One of twelve equal coils, each on its own stator tooth; four in series make a phase, in star.

- Tooth: lined with insulation 17.3 mm wide over all, on a steel stack 43 mm long. Teeth stand every 30°.
- Radial room for wire: 59.3 to 71.0 mm from the motor's axis.
- At least 2.5 mm must stay free between neighbouring coils in the slot.
- Ends: both leave at one end of the stack, through 1.7 mm holes in a board 1.6 mm thick, 20.5 mm beyond the stack. From the tooth's centre line and the axis the holes lie at (9.4, 74.9) and (−15.6, 67.1) mm.
- Current: 9.6 A continuous, 31 A peak.
- Voltage: each turn in every coil adds about 6.2 V between lines at 3000 rpm. The supply is 200 V; keep 20 V in hand.
- Winding at up to 125 °C.
- 240,000 a year.

The voltage sets the turns: 29 × 6.2 = 180 V, which leaves 20 V. One more turn would cut that to 14 V.

The wire is enamelled copper of 1.4 mm, 1.48 mm over the enamel. At 9.6 A that is 9.6/1.54 = 6.2 A/mm². Rows are pitched at 1.55 mm, so seven fit in the 11.7 mm of radial room. Four layers of seven and a short fifth of three, less half a turn at each of the four changes of layer, hold the 29 turns. The fifth lies at the outer end, where the slot is widest, and nearly 2.9 mm stays free between neighbours for the winding needle.

The coil is wound in place on its tooth. End turns are half circles. With each layer they start 0.9 mm further out and their radius grows by 1.55 mm, so each crown stands 2.45 mm above the one below. The fifth layer's reaches 20.0 mm beyond the stack, 0.5 mm short of the board. The first lead runs outside the winding and turns up to its hole. The last pass simply runs on through the board. Both stand 1.5 mm past it for soldering.

The part in CadQuery (millimetres):

```python
"""Stator coil."""

import cadquery as cq

SHEET_T, SHEETS = 0.5, 86
STACK = SHEET_T * SHEETS
TOOTH_W = 14.5
TOOTH_Y1 = 72.4
LINER_T = 1.4
CHEEK_H = 20.5
COPPER_D, ENAMEL, WIRE_PITCH, LAYER_RISE = 1.4, 0.04, 1.55, 0.9
ROWS = (7, 7, 7, 7, 3)  # in each layer: 29 turns a coil, with 2.8 left between two coils for the winding needle
WIRE = COPPER_D + 2 * ENAMEL
FIRST_LAYER_X = TOOTH_W / 2 + LINER_T + WIRE_PITCH / 2
FIRST_ROW_Y = TOOTH_Y1 - LINER_T - WIRE_PITCH / 2
LEAD_BEND_R, LEAD_Z, LEAD_Y, LEAD_PAST = 2.2, 2.7, 74.9, 1.5
BOARD_T = 1.6


def coil_passes():
    """The wire's straight passes along the tooth, in winding order: (side, layer, row)."""
    passes, side = [], 1
    for layer, count in enumerate(ROWS):
        rows = list(range(count))[::-1 if layer % 2 else 1]
        for row in ([r for r in rows for _ in range(2)][bool(layer):]):
            passes.append((side, layer, row))
            side = -side
    return passes


def coil_path():
    """The wire as (start, end) of each straight; a quarter turn joins the first three, a half turn the others. z = 0 is the middle of the stack."""
    top, out = STACK / 2 + CHEEK_H + BOARD_T + LEAD_PAST, STACK / 2 + LEAD_Z
    passes = coil_passes()
    turns = [-a[0] * (STACK / 2 + LAYER_RISE * max(a[1], b[1])) for a, b in zip(passes, passes[1:])]
    heights = [out - LEAD_BEND_R, *turns, top]
    straights = [((FIRST_LAYER_X, LEAD_Y, top), (FIRST_LAYER_X, LEAD_Y, out + LEAD_BEND_R)), ((FIRST_LAYER_X, LEAD_Y - LEAD_BEND_R, out), (FIRST_LAYER_X, FIRST_ROW_Y + LEAD_BEND_R, out))]
    for (side, layer, row), z0, z1 in zip(passes, heights, heights[1:]):
        x, y = side * (FIRST_LAYER_X + layer * WIRE_PITCH), FIRST_ROW_Y - row * WIRE_PITCH
        straights.append(((x, y, z0), (x, y, z1)))
    return [(cq.Vector(*a), cq.Vector(*b)) for a, b in straights]


straights = coil_path()
edges = []
for (a, b), (c, _) in zip(straights, straights[1:]):
    edges.append(cq.Edge.makeLine(a, b))
    edges.append(cq.Edge.makeTangentArc(b, (b - a).normalized(), c))
edges.append(cq.Edge.makeLine(*straights[-1]))
wire = cq.Wire.assembleEdges(edges)

result = (
    cq.Workplane("XY", origin=straights[0][0].toTuple())
    .circle(WIRE / 2)
    .sweep(wire, transition="transformed")
)
```
